Behind the battery of a small aircraft, one part has to hold two things: the thread for the hatch's M4 thumb screw, and the battery's socket, within a finger's reach.

It sits on the rear face of a plywood frame, which is the datum for x; y runs right from the centre line, and heights run from the socket's mouth. The screw stands at x 10, y 0. Its thread begins about 38 mm up, in an insert 6 mm long. The socket, 8.3 × 15.7 mm and 16 mm deep, faces up at x 27, y 28. A side plate bounds the space at y 38. The frame has a window, which reaches out to y 28 on either side and up to 1 mm below the socket's mouth, and a notch for the battery's lead, from y 21 to 35 and from 26 mm up. The frame itself ends about 29 mm up, under the hatch's rim. The hatch's seal pulls on the screw with some 12 N, on top of hand tightening, and the plug is pulled by hand at every battery change. 100 a year.

Two seats at different heights, on one flat foot, would take several milled or glued pieces. Sintered in PA12 it is one piece without a tool.

The foot is a 2 mm flange bonded to the frame. About a fifth of it lies over the frame's window and carries no bond. It is widened to the right behind the socket and ends just short of the side plate. A beam 12 mm wide and 12 mm deep reaches out to the screw and ends in a 12 mm boss, bored 5 mm for the insert. Only the lowest 3 mm of the beam's root is bonded; the rest stands above the frame's top edge. The bore runs right through, so the screw can't bottom. Under the beam a 3 mm web runs down the flange: without it the screw's upward pull would peel the bond at the beam's lower edge.

The socket is bonded into a frame with 1.5 mm walls and 0.1 mm of play all round, and stands 3 mm proud of it. The space between socket and flange is left hollow to save mass.

The model, in CadQuery:

```python
"""Hatch bridge. On the back of the battery frame: it holds the insert for the hatch's lock screw, and the battery's socket within a finger's reach.

x and z are the aircraft's: the frame's rear face lies at x = 311, and the socket's mouth at z = 184.
"""

import math
import cadquery as cq

PLY = 3
HULL_END = 1232
HULL = [(0, 0, 0, 148, 148, 148), (10, 19, 12, 165, 170, 110), (40, 38, 26, 183, 191, 69), (120, 63, 42, 206, 214, 25),
        (230, 81, 49, 221, 228, 11), (360, 89, 48, 222, 228, 13), (480, 85, 45, 217, 222, 25), (600, 73, 42, 210, 215, 48),
        (720, 59, 37, 204, 209, 76), (870, 50, 30, 197, 202, 99), (1020, 44, 24, 190, 195, 109), (1130, 38, 21, 183, 187, 112),
        (HULL_END, 32, 18, 175, 178, 114)]
HATCH_LOCK_X = 321
BATTERY_X = 308
XT60 = (8.3, 15.7, 16)
PACK_PLUG_AT = (338, 28, 184)


def block(x, y, z):
    """A box between these limits."""
    return cq.Workplane(origin=(x[0], y[0], z[0])).box(x[1] - x[0], y[1] - y[0], z[1] - z[0], centered=False)


def both(half):
    return -half, half


def fair(knots, values):
    """The natural cubic spline through these values: a draughtsman's batten."""
    n, h = len(knots), [b - a for a, b in zip(knots, knots[1:])]
    pivot, load, bend = [1.0] * n, [0.0] * n, [0.0] * n
    for i in range(1, n - 1):
        carry = h[i - 1] / pivot[i - 1] if i > 1 else 0
        pivot[i] = 2 * (h[i - 1] + h[i]) - carry * h[i - 1]
        load[i] = 6 * ((values[i + 1] - values[i]) / h[i] - (values[i] - values[i - 1]) / h[i - 1]) - carry * load[i - 1]
    for i in range(n - 2, 0, -1):
        bend[i] = (load[i] - h[i] * bend[i + 1]) / pivot[i]

    def at(s):
        i = min(max(sum(knot <= s for knot in knots) - 1, 0), n - 2)
        b = (s - knots[i]) / h[i]
        return (1 - b) * values[i] + b * values[i + 1] + (((1 - b) ** 3 - 1 + b) * bend[i] + (b ** 3 - b) * bend[i + 1]) * h[i] ** 2 / 6
    return at


crown = fair([math.sqrt(row[0]) for row in HULL], [row[4] for row in HULL])
HATCH_LOCK_Z = round(crown(math.sqrt(HATCH_LOCK_X)) + 0.6, 1)
BRIDGE_Z = HATCH_LOCK_Z - 8

x, (u, v, w) = BATTERY_X + PLY, PACK_PLUG_AT
long, wide, foot = XT60[0] / 2 + 0.1, XT60[1] / 2 + 0.1, w - XT60[2]

lock = cq.Workplane(origin=(HATCH_LOCK_X, 0, BRIDGE_Z - 12))
bridge = (
    block((x, x + 2), both(12), (w, BRIDGE_Z - 8))
    .union(block((x, x + 2), (0, v + wide + 1.5), (foot, w + 20)))
    .union(block((x, HATCH_LOCK_X), both(6), (BRIDGE_Z - 12, BRIDGE_Z)))
    .union(block((x, x + 7), both(1.5), (w, BRIDGE_Z - 12)))  # a web spreads the screw's pull over the bond
    .union(lock.circle(12 / 2).extrude(12))
    .cut(lock.circle(5 / 2).extrude(12))
    .union(block((x, u + long + 1.5), (v - wide - 1.5, v + wide + 1.5), (foot, w - 3)))
)
for span in ((x + 2, u - long - 1.5), (u - long, u + long)):
    bridge = bridge.cut(block(span, (v - wide, v + wide), (foot, w)))

result = bridge
```
